Between a motor's shaft and its drawn steel rotor cup sits this hub, 300,000 a year. Its datum is the rear face of a ball bearing, with depths running rearward. It presses on that bearing's inner ring, 8 mm inside and 12.1 mm outside, with 28 N, and must not touch the fixed shield that starts at 12.6 mm diameter. The shaft has a 6.015 mm seat, 6 mm long, behind a 7.995 mm shoulder at the datum. The cup's floor is 0.91 mm thick with its front face at 4.5 mm; it has a 12 mm hole with four 1.4 mm round notches in its edge. A fixed cover lies at 7.6 mm. The joint to the cup must run true and carry 0.11 N·m for the life of the motor, in dry air.

Runout of the cup comes straight from this piece, so its bore and the face that meets the cup should be cut in one chucking. C260 brass turns more slowly than leaded grades, but it is ductile enough to be staked, which joins it to the thin cup without welding.

The 6 mm bore is 0.015 mm tight on the shaft. That strains the brass by 0.015 / 6 = 0.25%, or about 270 MPa, which drawn C260 bears elastically. Retaining compound backs up the fit.

The nose is 11.5 mm across, so it lies on the inner ring and clears the shield by more than 0.5 mm a side. A flange 17 mm across and 2 mm thick holds the cup square. The spigot passes through the floor and is staked into a 14 mm head, 0.6 mm high. The brass also fills the four notches, so torque doesn't rely on friction. The head clears the cover by 1.6 mm.

The part in build123d (millimetres):

```python
"""Rotor hub. Its nose bears on the rear bearing's inner ring at z = 0, and rearward is -z.

FRONT_BEARING_Z, REAR_BEARING_Z, MAGNET_Z, HUB_Z and ROTOR_FLOOR_Z count from the front face of the motor's flange instead; they serve only to work out HUB_SEAT.
"""

from build123d import *

BEARING_W = 7
FRONT_BEARING_Z = -2.3  # its front face
BEARING_SPAN = 24.2
MAGNET_Z = -18  # its front face, level with the cup's rim
ROTOR_T = 0.91
ROTOR_DEPTH = 20
HUB_NOSE_D = 11.5
HUB_FLANGE_D = 17
HUB_FLANGE_T = 2
HUB_SPIGOT_D = 12
HUB_SPIGOT_PLAY = 0.1  # before it is staked
HUB_HEAD_D = 14
HUB_KEY_D = 1.4  # notches in the cup that the staked spigot fills
HUB_KEYS = 4
HUB_HEAD_H = 0.6
HUB_BORE = 6  # H6
HUB_CHAMFER = 0.3
REAR_BEARING_Z = FRONT_BEARING_Z - BEARING_SPAN
HUB_Z = REAR_BEARING_Z - BEARING_W
ROTOR_FLOOR_Z = MAGNET_Z - ROTOR_DEPTH
HUB_SEAT = HUB_Z - ROTOR_FLOOR_Z


def hub_opening():
    with BuildSketch() as opening:
        Circle(HUB_SPIGOT_D / 2)
        with PolarLocations(HUB_SPIGOT_D / 2, HUB_KEYS):
            Circle(HUB_KEY_D / 2)
    return opening.sketch


def hub_tail():
    """How far the spigot stands out of the cup before it is staked."""
    turned = HUB_SPIGOT_D - HUB_SPIGOT_PLAY
    swell = (HUB_KEYS * HUB_KEY_D**2 / 2 + HUB_SPIGOT_D**2 - turned**2) * ROTOR_T
    return round((swell + HUB_HEAD_H * (HUB_HEAD_D**2 - HUB_BORE**2)) / (turned**2 - HUB_BORE**2), 2)


staked = True

with BuildPart() as hub:
    with BuildSketch():
        Circle(HUB_NOSE_D / 2)
    extrude(amount=-HUB_SEAT)
    with BuildSketch(Plane.XY.offset(-HUB_SEAT)):
        Circle(HUB_FLANGE_D / 2)
    extrude(amount=HUB_FLANGE_T)
    with BuildSketch(Plane.XY.offset(-HUB_SEAT)):
        Circle((HUB_SPIGOT_D - HUB_SPIGOT_PLAY) / 2)
    extrude(amount=-ROTOR_T - (0 if staked else hub_tail()))
    if staked:
        extrude(Pos(0, 0, -HUB_SEAT) * hub_opening(), amount=-ROTOR_T)
        with BuildSketch(Plane.XY.offset(-HUB_SEAT - ROTOR_T)):
            Circle(HUB_HEAD_D / 2)
        extrude(amount=-HUB_HEAD_H)
    Hole(HUB_BORE / 2)
    chamfer(hub.faces().sort_by(Axis.Z)[-1].edges(), HUB_CHAMFER)

result = hub.part
```
